We need a crane eye for the top of each fixed mast rail of a 720 kg pallet truck. Two eyes carry the truck, with slings leaning inward by up to 30° from vertical. The shackle pin is 19 mm.

Take the rail's upper outer corner, on its front face, as datum. The front face is 45 mm wide, runs inward from there and is free for 160 mm downward. Outboard of the rail, a bracket fills the top 12 mm below the datum's height, so stay above it there. Other arms begin 16 mm in front of the face. A moving crossbar passes 8 mm behind the face, and when lowered its top stands 74 mm above the datum. The shackle's hole must be higher than that. The eye stays on the truck for life, in damp rooms. We build 300 a year.

Each eye lifts 720 × 9.81 / 2 = 3.5 kN, and a sling at 30° adds 2.0 kN inward. One flat plate of S355, laser-cut and welded to the rail's front face, does this without a bend. At 12 mm it stays inside the 16 mm in front.

The tail is 36 mm wide and laps the rail by 76 mm, which gives the welds length. Above the rail the plate leans outward, over the bracket. The 22 mm hole sits 94 mm up and 28 mm outboard, so its lower edge, at 83 mm, clears the crossbar's 74 mm. There is 17 mm of steel round it.

The weakest section is the 36 mm tail at the rail's top. It takes 3.5 × 46 + 2.0 × 94 = 350 N m, about 145 MPa with the direct pull, against a yield of 355 MPa. The upper corners are rounded by 12 mm.

The model, in CadQuery:

```python
"""Lifting eye. Stands on the front flange of an outer rail; drawn flat from the rail's upper outer corner, with x outboard and y up."""

import cadquery as cq

MAST_TOP = 1516
EYE_W = 56
EYE_T = 12
EYE_TOP = 1638
EYE_HOLE = 22
EYE_TAIL = (36, 76)  # laps the outer rail

(w, lap), top = EYE_TAIL, EYE_TOP - MAST_TOP
eye = (
    cq.Workplane("XY")
    .polyline([(-w, -lap), (0, -lap), (0, 0), (EYE_W, top - EYE_W), (EYE_W, top), (0, top), (0, top - EYE_W), (-w, top - EYE_W - w)])
    .close()
    .extrude(EYE_T)
    .edges("|Z")
    .edges(">Y")
    .fillet(12)
    .faces(">Z")
    .workplane(origin=(0, 0, 0))
    .pushPoints([(EYE_W / 2, top - EYE_W / 2)])
    .hole(EYE_HOLE)
)

result = eye
```
